Six of these windings drive a 48 V motor, two in parallel for each phase. Each serves three neighbouring teeth, 20° apart, whose fields must alternate. Sizes are from the motor's axis and the core's lower face. The core is 12.95 mm long. Each insulated tooth is 5.4 mm wide, with 7.8 mm for wire between radii 31.2 and 39.0 mm; its end caps add 1.3 mm at both ends and have 0.5 mm edge radii.

The two ends rise through 1.1 mm holes in a circuit board, at radius 34.7 mm over the first and third teeth. The board lies from 19.75 to 21.35 mm. Every turn on a tooth adds about 1 V between lines at 4,000 rpm, of the 34 V that the drive gives. A group carries 5.5 A continuously and 18.5 A at peak, cast in resin. The works needs 18,000 a year, with as few soldered ends as possible.

One unbroken copper wire runs through all three coils, so a group has two ends to solder and not six. The middle coil is wound in reverse.

Twenty-six turns make about 26 V at top speed and leave 8 V for the winding's own resistance and inductance. Wire of 0.7 mm is at most 0.76 mm over its enamel; ten lie side by side at a pitch of 0.77 mm and fill 7.7 of the 7.8 mm. The layers hold 10, 8 and 8 turns. At 5.5 A that is 14 A/mm², which relies on the resin to carry the heat away.

The outer layers start further from the bore, where the slot is wider, and about 1.4 mm stays free between neighbouring coils at the closest place.

Links from coil to coil run 4.5 mm above the core, and the two leads at 5.4 mm. The ends stand 1 mm out of the board for soldering.

CAD program (build123d, mm):

```python
"""Coil group."""

import math
from build123d import *

TEETH = 18
TOOTH_PITCH = 360 / TEETH
SHEET = 0.35
SHEETS = 37
CORE_L = SHEETS * SHEET
TOOTH_W = 5
SHOE_BACK, YOKE_FRONT = 31, 39.2  # the slot's two flat ends, from the axis
FILM = 0.2
LINER_LAP = 0.8  # it stands past the stack at both ends, and laps over the insulators
WINDOW = (SHOE_BACK + FILM, YOKE_FRONT - FILM)
BOBBIN_W = TOOTH_W + 2 * FILM
CAP_EDGE = 0.5
BRIDGE_H = LINER_LAP + CAP_EDGE
WIRE_D = 0.76  # the most that this wire has over its enamel; the ends, stripped for soldering, are drawn as thick as the rest
WIRE_PITCH = 0.77
PLACES = 10  # wires side by side in the first layer
LAYERS = 3
COIL_START = (sum(WINDOW) - PLACES * WIRE_PITCH) / 2
SENSES = (1, -1, 1)  # the middle coil of a group is wound in reverse
GROUPS = TEETH // len(SENSES)
GROUP_PITCH = 360 / GROUPS
LINK_Z, LEAD_Z, LEAD_BEND = CORE_L + 4.5, CORE_L + 5.4, 1.2
RESIN_BOARD = 6.8
BOARD_T = 1.6
BOARD_Z = CORE_L + RESIN_BOARD
BOARD_TOP = BOARD_Z + BOARD_T
JOINT_R = 34.7
WIRE_END = BOARD_TOP + 1
STAR_ANGLES = [GROUP_PITCH * g - TOOTH_PITCH for g in range(GROUPS)]
PHASE_ANGLES = [GROUP_PITCH * g + TOOTH_PITCH for g in range(GROUPS)]


def polar(r, angle):
    return Vector(r, 0).rotate(Axis.Z, angle)


def coil_corners(sense):
    """The corners of one coil's wire, each with its radius, from the first turn going down to the last coming up.
    Each turn steps on across the board end; the wire climbs to the next layer across the plain end."""
    first = range(PLACES)
    turns = [(p, 0) for p in first] + [(p, 1) for p in first[-2:0:-1]] + [(p, 2) for p in first[2:]]
    x = lambda place: COIL_START + WIRE_PITCH * (place + 0.5)
    off = lambda layer: WIRE_PITCH * (layer + 0.5)
    corners = []
    for (place, layer), (next_place, next_layer) in zip(turns, [*turns[1:], (None, LAYERS - 1)]):
        down, up = sense * (BOBBIN_W / 2 + off(layer)), -sense * (BOBBIN_W / 2 + off(next_layer))
        low, high = -BRIDGE_H - off(layer), CORE_L + BRIDGE_H + off(next_layer)
        corners += [(Vector(x(place), y, low), CAP_EDGE + off(layer)) for y in (down, up)]
        if next_place is not None:
            corners += [(p, CAP_EDGE + off(next_layer)) for p in (Vector(x(place), up, high), Vector(x(next_place), -up, high))]
    return corners


def group_corners():
    """One wire from the star joint through three coils to the phase joint."""
    def raised(point, z):
        return Vector(point.X, point.Y, z), LEAD_BEND

    star, phase = polar(JOINT_R, STAR_ANGLES[0]), polar(JOINT_R, PHASE_ANGLES[0])
    corners = [raised(star, WIRE_END), raised(star, LEAD_Z)]
    levels = (LEAD_Z, LINK_Z, LINK_Z, LEAD_Z)
    for k, sense in enumerate(SENSES):
        coil = [(p.rotate(Axis.Z, (k - 1) * TOOTH_PITCH), r) for p, r in coil_corners(sense)]
        corners += [raised(coil[0][0], levels[k]), *coil, raised(coil[-1][0], levels[k + 1])]
    return corners + [raised(phase, LEAD_Z), raised(phase, WIRE_END)]


corners = group_corners()
d = WIRE_D

with BuildPart() as part:
    with BuildLine() as path:
        edges, here = [], corners[0][0]
        for (before, _), (corner, r), (after, _) in zip(corners, corners[1:], corners[2:]):
            back, on = (before - corner).normalized(), (after - corner).normalized()
            half = math.radians(back.get_angle(on) / 2)
            start, end = corner + back * r / math.tan(half), corner + on * r / math.tan(half)
            middle = corner + (back + on).normalized() * r * (1 / math.sin(half) - 1)
            edges += [Edge.make_line(here, start), Edge.make_three_point_arc(start, middle, end)]
            here = end
        add([*edges, Edge.make_line(here, corners[-1][0])])
    with BuildSketch(Plane(corners[0][0], z_dir=corners[1][0] - corners[0][0])):
        Circle(d / 2)
    sweep(path=path.wire())

result = part.part
```
